Earthquakes must not shift a 560 kg machine, so each of its four feet has a base plate anchored to the floor, 240 a year. With x from the plate's inboard end toward the end of the machine, two steel uprights 80 mm wide stand on it, at x = 0 to 8 mm and x = 124 to 142 mm, with their lower edges 16 mm above the floor. An M12 anchor passes through at x = 94 mm, midway across; allow for a single anchor holding the whole weight, 5.5 kN. A leveller's pad lies on the floor 6 mm beyond the uprights' edges on one side.

An anchor that holds the machine down bends this plate between the uprights. I make it from 80 x 16 mm flat bar of S235: as wide as the uprights, which also keeps it clear of the leveller's pad, and as thick as the space under them.

The inner faces of the uprights are 116 mm apart, with the anchor 86 mm from one and 30 mm from the other. At 5.5 kN the moment is 5500 x 86 x 30 / 116 = 122 000 N mm. Across the 14 mm hole 66 mm of width remain, so the stress is 122 000 / (66 x 16² / 6) = 43 MPa, against a yield of 235.

The saw cuts the outer end at 45°. The top reaches 142 mm and carries all of the outer upright, while the underside ends at 126 mm. The mill then drills the hole and rounds the lower inboard edge to 8 mm. The plate is welded to the uprights.

CAD program (OpenSCAD, mm):

```openscad
// Foot sole.

$fn = 96;

FOOT_DEPTH = 80;
SOLE_L = 126;
SOLE_T = 16;
SOLE_R = 8;

eps = 0.01;

// Side profile, with the lower heel corner rounded.
module sole_profile() {
    hull() {
        translate([SOLE_R, SOLE_R])
            circle(r = SOLE_R);
        polygon([
            [SOLE_R, 0],
            [SOLE_L, 0],
            [SOLE_L + SOLE_T, SOLE_T],
            [0, SOLE_T],
            [0, SOLE_R]
        ]);
    }
}

difference() {
    rotate([90, 0, 0])
        linear_extrude(height = FOOT_DEPTH, center = true)
            sole_profile();

    // floor anchor
    translate([SOLE_L - 32, 0, -eps])
        cylinder(d = 14, h = SOLE_T + 2 * eps);
}
```
